Inside a press column, a roller thrust bearing has to hand 59 kN down to a shoulder that is too wide for it. Design the piece between them.

The shoulder is the datum. Above it the column is bored 80 mm, below it 70 mm. The bearing is an 81209, 73 mm outside, with a housing washer of 47 mm bore. Its rollers run between 25 and 34 mm from the axis. The washer's underside must lie 20 mm above the shoulder and be held central. A spindle of 44 mm diameter passes through and must not touch.

The piece drops in from above and swings with the column, while the spindle stands still. The load comes on and off up to 2,000 times a day, in grease. Two hundred are needed each year.

The rollers press at 25 to 34 mm radius, but the column only offers support from 35 mm outward. The bearing's washer alone would rest on a strip 1.5 mm wide and bend into the bore. A stiff ring, 20 mm thick under the bearing, bridges that step.

It is 79.8 mm outside, so it drops into the column with 0.2 mm of play. With its 1 mm edge chamfer it bears on the shoulder between 70 and 77.8 mm diameter, at 59,000 / 905 = 65 MPa. C45 bar takes that as it is.

The top has a recess 73.4 mm wide and 3 mm deep, which centres the washer and brings the total height to 23 mm. The 47 mm bore matches the washer's and clears the spindle by 1.5 mm all round. All of it is turned, and both bearing faces are cut parallel so that the rollers share the load.

CAD program (FreeCAD, mm):

```python
"""Bearing seat."""

import FreeCAD as App
import Part
from FreeCAD import Vector

END_PLAY = 0.2
BEVEL = 1  # edges of cut pieces
MAIN_BEARING_CLEAR, MAIN_BEARING_OUTSIDE = 47, 73  # 81209, takes the cut: 255 kN at rest
SEAT_D = 80
SEAT_H = 20
WASHER_SINK, WASHER_PLAY = 3, 0.4  # depth of the recess that centres the bearing's housing washer, and the washer's play in it


def rims(part):
    return [e for e in part.Edges if isinstance(e.Curve, Part.Circle)]


def sleeve(bore, outside, length, edge):
    """A ring, or a pin if it has no bore, with chamfered ends."""
    part = Part.makeCylinder(outside / 2, length)
    if bore:
        part = part.cut(Part.makeCylinder(bore / 2, length))
    return part.makeChamfer(edge, rims(part))


seat = sleeve(MAIN_BEARING_CLEAR, SEAT_D - END_PLAY, SEAT_H + WASHER_SINK, BEVEL)
recess = Part.makeCylinder((MAIN_BEARING_OUTSIDE + WASHER_PLAY) / 2, WASHER_SINK, Vector(0, 0, SEAT_H))
seat = seat.cut(recess)  # takes the 81209

result = seat
Part.show(result)
```
